People stand on the rear deck of a field machine while they load it. The deck is a 3 mm steel sheet that rests on fore-and-aft tubes, and between the two inner tubes it is too soft. Stiffen it there.

- The tubes are round, 28 mm across, and their inner edges are 396 mm left and right of the machine's middle. The sheet lies on top of them.
- Fore and aft, measured from the front axle, a cross beam ends at 990 mm and a slot in the deck begins at 1,040 mm. The stiffener must fit between.
- One person, 900 N, may stand in the middle. The deck should give no more than about 2 mm.
- It is fitted to the deck before the deck goes on.
- Rain and mud; 300 a year.

A tube welded across the underside turns the soft sheet into a beam. I use 30 x 30 x 2 mm square tube in S355, sawn to 750 mm, welded on and powder coated with the deck.

It has to hang between the supporting tubes, which are 792 mm apart, so each end stops 21 mm short and the sheet bridges the rest. At 30 mm wide, centred 1,010 mm behind the axle, it clears the beam by 5 mm and the slot by 15 mm.

The sheet rests on the tops of the round tubes, so the span is 820 mm. Counting the tube alone over it, 900 N in the middle gives 185 N m. With a modulus of about 1,810 mm³, rounded corners included, that is 102 MPa, and the sag is 1.8 mm. The sheet welded on top helps further. A flat bar on its face would be lighter to handle but far too flexible, and an open angle would hold mud.

Open ends would let rain and mud into the tube, where the powder doesn't reach, and it would rust unseen. So a bought plastic plug for 30 x 30 x 2 mm tube shuts each end. The plugs are pressed in after coating, since the oven would melt them, and before the deck goes on; the 21 mm gaps leave room for the heads.

The model, in build123d:

```python
"""Rear deck bearer.

The tube lies along z, which runs across the machine, and y is up. The origin is in the
tube's centre: in the machine's middle, 1,010 mm behind the front axle and 15 mm under the sheet.
The length is set from the frame rails below, whose outer faces are 380 mm from the middle.
"""

import functools
from build123d import *

S355 = "structural steel S355"
WHITE = "#e9e7df paint"
RAIL = (40, 80, 3)
RAIL_Y = 360
RAIL_OUT = RAIL_Y + RAIL[0] / 2
BEARER = (30, 30, 2)


def outline(corners):
    """A polygon; a corner (x, y, r) is rounded."""
    with BuildSketch(mode=Mode.PRIVATE) as sketch:
        points = [c[:2] for c in corners]
        turn = sum(a[0] * b[1] - a[1] * b[0] for a, b in zip(points, points[1:] + points[:1]))
        Polygon(*(points if turn > 0 else points[::-1]), align=None)
        for x, y, r in (c for c in corners if len(c) == 3):
            fillet(sketch.vertices().sort_by_distance((x, y, 0))[0], r)
    return sketch.sketch


def slab(x0, x1, y0, y1, r=0):
    return outline([(x, y, r) if r else (x, y) for x, y in ((x0, y0), (x1, y0), (x1, y1), (x0, y1))])


def pad(sketch, z0, z1, mode=Mode.ADD, on=Plane.XY):
    """Extrudes a sketch from z0 to z1 of a plane."""
    extrude(on.offset(z0) * sketch, z1 - z0, dir=on.z_dir, mode=mode)


def pocket(sketch, z0, z1, on=Plane.XY):
    pad(sketch, z0, z1, Mode.SUBTRACT, on)


def box_tube(size, z0, z1):
    """Rectangular hollow section (width, height, wall) along z."""
    w, h, wall = size
    pad(slab(-w / 2, w / 2, -h / 2, h / 2, 2 * wall), z0, z1)
    pocket(slab(wall - w / 2, w / 2 - wall, wall - h / 2, h / 2 - wall, wall), z0, z1)


PIECES = {}


def piece(name=None, **entry):
    """Enters a piece in the parts list, under its function's name."""
    def enter(function):
        make = functools.cache(function)
        make.piece = name or function.__name__.removeprefix("make_").replace("_", " ").capitalize()
        PIECES[make.piece] = entry if "bought" in entry else {"folder": function.__name__.removeprefix("make_"), **entry}
        return make
    return enter


def made(material, finish, **more):
    return piece(material=material, finish=finish, **more)


def bearer(start, end):
    with BuildPart() as part:
        box_tube(BEARER, start, end)
    return part.part


@made(S355, WHITE)
def make_rear_deck_bearer():  # a plastic plug shuts each end after coating
    half = RAIL_OUT - 5
    return bearer(-half, half)


result = make_rear_deck_bearer()
```
